- Breaks liquid into droplets by spinning under a drone's spray head.
- Datum: the end of the motor's shaft, which points down.
- Shaft: 8 mm, with a flat 3.2 mm from its axis over the last 7 mm, and an M3 screw in its end.
- Liquid: up to 6 litres a minute, arriving round the shaft through an opening of 12.5 mm radius, whose lip is 5 mm above the datum.
- Above the disc, three screw bosses on a 36 mm radius come down to 5.5 mm above the datum.
- The fixed housing is 82 mm across; droplets must leave outside it.
- Speed: up to 16,000 rpm. Torque: 0.4 N m at most.
- Pesticides, fertilisers and some grit.
- 800 a year, and it is a wearing part, so spares come on top.

Droplets must clear the 82 mm housing, so the disc is 84 mm across, with a rim speed of 70 m/s. Acetal is light, resists the liquids, and is strong enough: 0.84 × 1,410 × 70² is about 6 MPa round the central hole, before the vanes' own pull.

I mould it, because 24 fine vanes would be slow to mill and spares add to the number. The parting line is at the rim, and everything stands on one face, so the tool simply opens. Vanes and hub taper slightly for release.

The base is 2 mm thick. The vanes run from 17 to 41 mm radius, 1.4 mm wide and 3.5 high, which leaves 2 mm under the bosses. They start outside the feed opening, so liquid spreads evenly before it enters them. The hub's flatted bore takes the torque, and the screw only holds the disc on.

The model, in CadQuery:

```python
"""Spray disc, z up. Its underside is z = 0; the end of the motor's shaft, the brief's datum, is at z = 2."""

import cadquery as cq

DISC_R = 42

SHAFT_FLAT_L = 7
SPRAY_SHAFT = 8
DISC_VANES = 24


def shaft_bore(d, z, length):
    """A bore for a motor shaft whose flat lies 0.4 d from the axis."""
    return (
        cq.Workplane("XY", origin=(0, 0, z))
        .moveTo(0.4 * d, -0.3 * d)
        .lineTo(0.4 * d, 0.3 * d)
        .threePointArc((-d / 2, 0), (0.4 * d, -0.3 * d))
        .close()
        .extrude(length)
    )


disc = (
    cq.Workplane("XZ")
    .polyline([(0, 0), (DISC_R, 0), (DISC_R - 0.1, 2), (6.4, 2), (6.2, 9), (0, 9)])
    .close()
    .revolve(360, (0, 0), (0, 1))
)
vanes = (
    cq.Workplane("XY", origin=(0, 0, 2))
    .polarArray(DISC_R - 13, 0, 360, DISC_VANES)
    .rect(24, 1.4)
    .extrude(3.5, taper=2)
)
disc = (
    disc.union(vanes)
    .cut(shaft_bore(SPRAY_SHAFT, 2, SHAFT_FLAT_L))
    .cut(cq.Workplane("XY").circle(3.2 / 2).extrude(2))
)

result = disc
```
